Terminals at a robot's elbow need a cover to IP40, 400 a year. Positions count from the middle of the box's underside, x along the arm. The terminals stand on a channel 86 wide, whose tall side at y = -43 has M4 nuts at height 14, at x = -27, -5 and 45. A separate lid, 157.4 long and 169 high, closes the side at y = +45; its top lip lies under this cover's top, with M4 nuts at x = ±50, y = 31. An M25 conduit gland enters at y = -45. Two M16 lead glands leave at each end, and an M12 air union at the rear. A brass earth bar must bond to the cover.

One 2 mm sheet of DC01 can form the wall by the channel, both ends and the top, and leaves the lid's side open for wiring. It is laser cut, with every gland and screw hole in the flat, and bent three times. No tool has to be made.

The outside is 162 x 90 x 171 mm. That leaves 0.3 mm between each end wall and the lid, and the same between the ends and the top, well under the 1 mm probe of IP40. At the two corners where an end's bend meets the top's, the sheet needs reliefs, and these are filled with sealer. The top runs over the lid's lip, so the joint does not face upward. Two holes below the conduit gland hold the earth bar, and the paint is masked there to leave bare metal.

CAD program (build123d, mm):

```python
"""Box hood."""

from build123d import *

CLEAR = {3: 3.4, 4: 4.5, 5: 5.5, 6: 6.6, 8: 9, 10: 11, 14: 15}
UNDER_Z = (Align.CENTER, Align.CENTER, Align.MAX)


def top(z, x=0, y=0):
    return Plane((x, y, z), (1, 0, 0), (0, 0, 1))


def near(y, x=0, z=0):
    """A face that looks toward -y; its own x and y are the box's x and z."""
    return Plane((x, y, z), (1, 0, 0), (0, -1, 0))


def rear(x, y=0, z=0):
    return Plane((x, y, z), (0, -1, 0), (-1, 0, 0))


def outline(points, plane=Plane.XY, round_at=None):
    """A closed sketch through points; round_at: {index of a corner: radius}."""
    with BuildSketch() as sketch:
        with BuildLine():
            Polyline(*points, close=True)
        make_face()
        for k, radius in (round_at or {}).items():
            fillet(sketch.vertices().sort_by_distance(points[k])[0], radius)
    face = sketch.face()
    return plane * (face if face.normal_at().Z > 0 else -face)


SHEET = 2
BEND_R = 2
UNION_HOLE = 12.3


def angle(leg, other, plane):
    """The section of one square bend: its outer corner on the plane's origin, its legs along x and y."""
    return outline([(0, 0), (leg, 0), (leg, SHEET), (SHEET, SHEET), (SHEET, other), (0, other)], plane, {0: BEND_R + SHEET, 3: BEND_R})


def punch(face, spots, d):
    with Locations(*[face.location * Pos(*spot) for spot in spots]):
        Cylinder(d / 2, SHEET, align=UNDER_Z, mode=Mode.SUBTRACT)


BOX_L = 162
BOX_D = 90
BOX_H = 171
BEND = BEND_R + SHEET
PAST_BEND = 1.5
GAP = 0.3
LIP_SCREWS = [(-27, 14), (-5, 14), (45, 14)]
LID_SCREWS = [(-50, BOX_D / 2 - 14), (50, BOX_D / 2 - 14)]
MAIN_GLAND, EARTH_BAR_SCREWS = (-18, 130), [(-29, 102), (-7, 102)]
J4_GLANDS, J3_GLANDS = [(-22, 26), (13, 26)], [(-28, 42), (-1, 42)]  # the rear pair
AIR_OUT = (-7, 17)
HOOD_NEAR, HOOD_TOP, HOOD_REAR = near(-BOX_D / 2), top(BOX_H), rear(-BOX_L / 2)
HOOD_FRONT = Plane((BOX_L / 2, 0, 0), (0, 1, 0), (1, 0, 0))
HOOD_HOLES = [(HOOD_NEAR, LIP_SCREWS + EARTH_BAR_SCREWS, CLEAR[4]), (HOOD_NEAR, [MAIN_GLAND], 25.3), (HOOD_TOP, LID_SCREWS, CLEAR[4]), (HOOD_FRONT, J4_GLANDS, 16.3),
              (HOOD_REAR, J3_GLANDS, 16.3), (HOOD_REAR, [AIR_OUT], UNION_HOLE)]

x, y, past = BOX_L / 2, BOX_D / 2, BEND + PAST_BEND
with BuildPart() as hood:
    extrude(angle(x, BOX_D, top(0, -x, -y)), BOX_H - BEND)
    extrude(angle(BOX_D, x, Plane((x, -y, 0), (0, 1, 0), (0, 0, 1))), BOX_H - BEND)
    extrude(angle(BEND + 1, BOX_D, Plane((0, -y, BOX_H), (0, 0, -1), (1, 0, 0))), x - BEND, both=True)
    with Locations((0, past / 2, BOX_H)):  # beyond the bends the top covers the sides, and they rise to meet it
        Box(BOX_L, BOX_D - past, SHEET, align=UNDER_Z)
    with Locations(*[(s * (x - SHEET / 2), past / 2, BOX_H - SHEET - GAP) for s in (1, -1)]):
        Box(SHEET, BOX_D - past, BEND, align=UNDER_Z)
    for holes in HOOD_HOLES:
        punch(*holes)

result = hood.part
```
